The moving link of a robot arm bolts to this piece, which passes the torque to the joint's gear ring. Datum: its contact face with the gear ring; forward is toward the link; mm.

- Gear ring: 57 across, 43 register 2.4 deep, dowel holes 5 deep on a 50 circle at 0° + 90°k, one of them a radial slot.
- M3 threads lie 8 behind the datum on the same circle: four at 45° + 90°k to hold this piece, twelve at 30°, 60° and 75° + 90°k for the link's screws.
- Link: flat face, 4 mm dowels 3 proud at 0° + 90°k, nothing else standing out.
- A steel tube, 18 outside with a 16 bore 7 deep, must be carried true to the axis from 2.2 behind the datum.
- A plastic sleeve slides on from behind over 57; its 0.4 barbs latch between 1.15 and 3 ahead of the datum.
- Cable passage at least 12.
- 54 N m peak, 80 N of payload at 0.3 m; screws pull up to 3.3 kN each.
- 1,500 a year.

Torque goes through by friction, even on greasy faces. Only the link's twelve screws press the link on: 12 × 3.3 kN × 0.1 × 25 mm = 99 N m, against a peak of 54 N m. All sixteen press the piece on the gear ring: 47.6 kN × 0.1 × 25 mm = 119 N m. So the ring under the screws stays solid, 4.5 mm thick. Inside it a recess leaves a 2 mm web and saves mass.

A 42.98 mm pilot alone centres the piece. The dowels are pressed into reamed 4 mm holes, and one clocks it; if the faces slip, that dowel bears 2.16 kN/(4 × 4.2) = 129 MPa on the hole inside its chamfer.

The tube is pressed over a 16.04 mm neck with a 1 mm wall and a 14 mm bore. The 0.04 mm of interference stresses the neck's bore to about 150 MPa, well within 7075-T6.

Countersunk heads sink 0.1 mm below the face. A 0.5 mm deep groove takes the sleeve's barbs, and a 59 mm lip stops its front edge. It is turned from both ends, drilled, reamed and anodised clear.

CAD program (CadQuery, mm):

```python
"""Output flange. The datum face lies at z = -8, and +z points to the rear, away from the link."""

from math import cos, dist, radians, sin
import cadquery as cq

BORE_D = 14
FLANGE_FACE = -12.5
SLIDE = 0.02
LEAD_IN, EDGE = 0.4, 0.2  # chamfers
QUARTERS = (0, 90, 180, 270)
DIAGONALS = (45, 135, 225, 315)
M3 = 3
CLEAR = {M3: 3.2}  # ISO 273, fine
MOUTH = 0.6
HOLE_MOUTH_D = 4
SPLINE_D = 57
SPLINE_REGISTER = 43
SPLINE_FACE = -8
FLANGE_D, FLANGE_LIP, FLANGE_PILOT, FLANGE_CIRCLE = 59, 1, 2.2, 50
OPEN_ANGLES = [a + half for half in (0, 180) for a in (30, 60, 75, 120, 150, 165)]
DOWEL_D = 4
SINK_D, SINK_RECESS = 6.72, 0.1  # ISO 10642 M3 head
NECK_D, NECK_PRESS, NECK_END, RECESS, RECESS_FLOOR = 16, 0.04, 1, (19, 40), -10.5
TUBE_FRONT = SPLINE_FACE + FLANGE_PILOT
COLLAR_FRONT = FLANGE_FACE + FLANGE_LIP
BEAD_Z = -11
BEAD_W = 2
FLANGE_OUTSIDE = [(FLANGE_D, FLANGE_FACE, EDGE), (FLANGE_D, COLLAR_FRONT), (SPLINE_D, COLLAR_FRONT), (SPLINE_D, SPLINE_FACE, LEAD_IN),
                  (SPLINE_REGISTER - SLIDE, SPLINE_FACE), (SPLINE_REGISTER - SLIDE, TUBE_FRONT, LEAD_IN),
                  (NECK_D + NECK_PRESS, TUBE_FRONT), (NECK_D + NECK_PRESS, NECK_END, LEAD_IN)]
BEAD_GROOVE = (SPLINE_D - 1, SPLINE_D, BEAD_Z, BEAD_W)
FLANGE_INSIDE = [(BORE_D, FLANGE_FACE, EDGE), (BORE_D, NECK_END)]
# Drilling plane on the flange face, looking out along -z: its y axis is -Y
DRILL = cq.Plane(origin=(0, 0, FLANGE_FACE), xDir=(1, 0, 0), normal=(0, 0, -1))


def polar(r, angle):
    return r * cos(radians(angle)), r * sin(radians(angle))


def on_circle(d, angles):
    """Points on the drilling plane, for angles counted from +X to +Y of the part."""
    return [polar(d / 2, -a) for a in angles]


def chamfered(corners):
    """A closed half section as (radius, z) points, with its chamfers cut."""
    points, result = [(c[0] / 2, c[1]) for c in corners], []
    for k, corner in enumerate(corners):
        here = points[k]
        if len(corner) == 2:
            result.append(here)
            continue
        for other in (points[k - 1], points[(k + 1) % len(points)]):
            share = corner[2] / dist(here, other)
            result.append(tuple(a + (b - a) * share for a, b in zip(here, other)))
    return result


def band(bore, d, z, width):
    """A plain ring."""
    return cq.Workplane("XY", origin=(0, 0, z)).circle(d / 2).circle(bore / 2).extrude(width)


DOWELS, FLANGE_SCREWS, OPEN_HOLES = (on_circle(FLANGE_CIRCLE, a) for a in (QUARTERS, DIAGONALS, OPEN_ANGLES))
DOWEL_MOUTH = DOWEL_D + MOUTH

result = (
    cq.Workplane("XZ")
    .polyline(chamfered([*FLANGE_OUTSIDE, *reversed(FLANGE_INSIDE)]))
    .close()
    .revolve(360, (0, 0, 0), (0, 1, 0))
    .cut(band(*RECESS, RECESS_FLOOR, TUBE_FRONT - RECESS_FLOOR))
    .cut(band(*BEAD_GROOVE))
    .copyWorkplane(cq.Workplane(DRILL))
    .pushPoints(OPEN_HOLES)
    .cskHole(CLEAR[M3], HOLE_MOUTH_D, 90)
    .pushPoints(FLANGE_SCREWS)
    .cskHole(CLEAR[M3], SINK_D + 2 * SINK_RECESS, 90)
    .pushPoints(DOWELS)
    .cskHole(DOWEL_D, DOWEL_MOUTH, 90)
)
```
